It closes the rear of a hollow robot joint's motor and holds the rotor's rear bearing. Datum: the housing's rear face; sizes in mm.

- Housing: 70.8 outside, bored 60, with three holes for M2.5 tie screws on a 65.5 circle, at 60, 180 and 300°. The joint slides into a 71 bore.
- Bearing: 15 x 24 x 5, from 4 ahead of the datum to 1 behind it. It must slide, and a wave washer, 1.5 high when free, presses it forward.
- Windings end 1.5 ahead, outside a diameter of 38.6. Magnets end 5 ahead.
- Behind, 2.5 from the datum: a 0.9 N m brake, held by three M2.5 posts on a 46 circle at 0, 115 and 245°.
- A hub turns 1 behind that face.
- Three 2.3 mm motor wires pass on a 45.4 circle, at 160, 180 and 200°.
- 200 a year.

The bearing has to run true to the stator, so seat and pilot are turned in one piece of 6061-T6. The pilot is 59.96 mm across and enters the housing's 60 mm bore by 1 mm, which stops 0.5 mm short of the windings.

The seat is 24.02 mm, a sliding fit, in a 27 mm boss that reaches forward between the windings and ends 1 mm behind the magnets. It is 5.5 mm deep, so the washer is squeezed from 1.5 to 0.5 mm behind the bearing. A 1 mm lip holds it, and stays flush with the rear face, clear of the hub.

The flange is 2.5 mm thick at the rim and 3.5 inside the pilot, where the posts are threaded. At 0.9 N m on a 23 mm radius they share 39 N.

Tie holes, post threads and three 2.8 mm wire holes are drilled in a jig after turning.

CAD program (FreeCAD, mm):

```python
"""Large motor cover. z runs back from the joint's output face; the brief's datum, the housing's rear face, is at z = 48."""

import math
import FreeCAD as App
import Part
from FreeCAD import Vector

PLAY = 0.04  # comes off a spigot that slides into its bore
SHOULDER = 0.5  # step in a link's bore, on which the cartridge's outer ring stops
D = 72
REDUCER = 21
STATOR = 60
WINDING = 23
SEAT = 24
POSTS = 46
LEAD = 2.3
COVER_T = 2.5
PADS = POSTS - 0.6  # circle of the phase wires
HOUSING = REDUCER + WINDING + 4  # end of the stator housing
COVER = HOUSING + COVER_T
BODY = D - 2 * SHOULDER - 0.2  # all that lies behind the outer ring
TIES = D - 6.5
POST_ANGLES = (0, 115, 245)
TIE_ANGLES = (60, 180, 300)
PHASE_ANGLES = (160, 180, 200)
Z = Vector(0, 0, 1)
CLEAR = {2.5: 2.9, 3: 3.4, 4: 4.5, 5: 5.5, 6: 6.6, 8: 9}


def circle(d, angles):
    return [(d / 2 * math.cos(math.radians(a)), d / 2 * math.sin(math.radians(a))) for a in angles]


def drill(points, d):
    """Cutters for round holes through the cover."""
    return [Part.makeCylinder(d / 2, COVER_T + 3, Vector(x, y, HOUSING - 2), Z) for x, y in points]


seat, r, pilot, front, floor = SEAT / 2 + 0.01, BODY / 2, (STATOR - PLAY) / 2, COVER - 6.5, COVER - 1
boss = SEAT / 2 + 1.5
points = [(seat + 0.3, front), (boss, front), (boss, HOUSING - 1), (pilot - 0.3, HOUSING - 1), (pilot, HOUSING - 0.7), (pilot, HOUSING),
          (r, HOUSING), (r, COVER - 0.4), (r - 0.4, COVER), (seat - 1.3, COVER), (seat - 1.3, floor), (seat, floor), (seat, front + 0.3)]
profile = Part.Face(Part.makePolygon([Vector(u, 0, v) for u, v in points + points[:1]]))
cover = profile.revolve(Vector(0, 0, 0), Z, 360)

holes = drill(circle(TIES, TIE_ANGLES), CLEAR[2.5])
holes += drill(circle(POSTS, POST_ANGLES), 2.5)
holes += drill(circle(PADS, PHASE_ANGLES), LEAD + 0.5)  # one for each phase wire
cover = cover.cut(holes)

result = cover
Part.show(result)
```
